Six coasters lie stacked on a square base, and an upright at each corner keeps them there. Design that upright, one shape for all four corners.

- Base: 102 mm square and 13 mm thick, with sharp upright corners and 0.4 mm eased edges top and bottom. The upright is fixed to it and starts at table level.
- Coasters: 100 mm square, 8.5 mm deep. The sixth lands with its underside 55.5 mm above the table and must be guided for at least the last 15 mm.
- Fingers need 60 mm free on every side, so an upright may cover at most 21 mm of the base's edge from the corner.
- The set goes into a carton 130 mm square and 90 mm high.
- Load: an occasional 20 N sideways push at the top, with the base held.
- Used indoors, handled daily. 2,000 a year.

An L-shaped stick does both jobs with the same two inner faces: the lowest 13 mm is glued to the base's corner, and the rest guides the coasters. I make it of walnut with the grain upright.

At 77 mm tall it guides the sixth coaster for about 20 mm. The legs are 17.5 mm with 6.5 mm walls, so each covers 11 mm of the base's edge and leaves 80 mm for fingers. The holder comes to 115 mm square.

Just above the base, a diagonal push gives 20 N x 64 mm / 250 mm³, about 5 MPa along the grain, which is little for walnut. The glued corner is the weaker place and needs a test.

The rebate runs the full length, so the cutter passes straight through and either end can be the foot. Its inside corner stays sharp to seat on the base; every other edge is rounded 1 mm for the hand.

The part in CadQuery (millimetres):

```python
"""Post. Rebated stick: both faces of the rebate are glued to a corner of the base, and above it they guide the coasters."""

import cadquery as cq

EDGE_R = 1  # on every edge but the inside corner
POST_H = 77
POST_LEG = 17.5
POST_WALL = 6.5

inside_corner = cq.selectors.NearestToPointSelector((POST_WALL, POST_WALL, POST_H / 2))

post = (
    cq.Workplane("XY")
    .polyline(
        [
            (0, 0),
            (POST_LEG, 0),
            (POST_LEG, POST_WALL),
            (POST_WALL, POST_WALL),
            (POST_WALL, POST_LEG),
            (0, POST_LEG),
        ]
    )
    .close()
    .extrude(POST_H)
    .edges(-inside_corner)
    .fillet(EDGE_R)
)

result = post
```
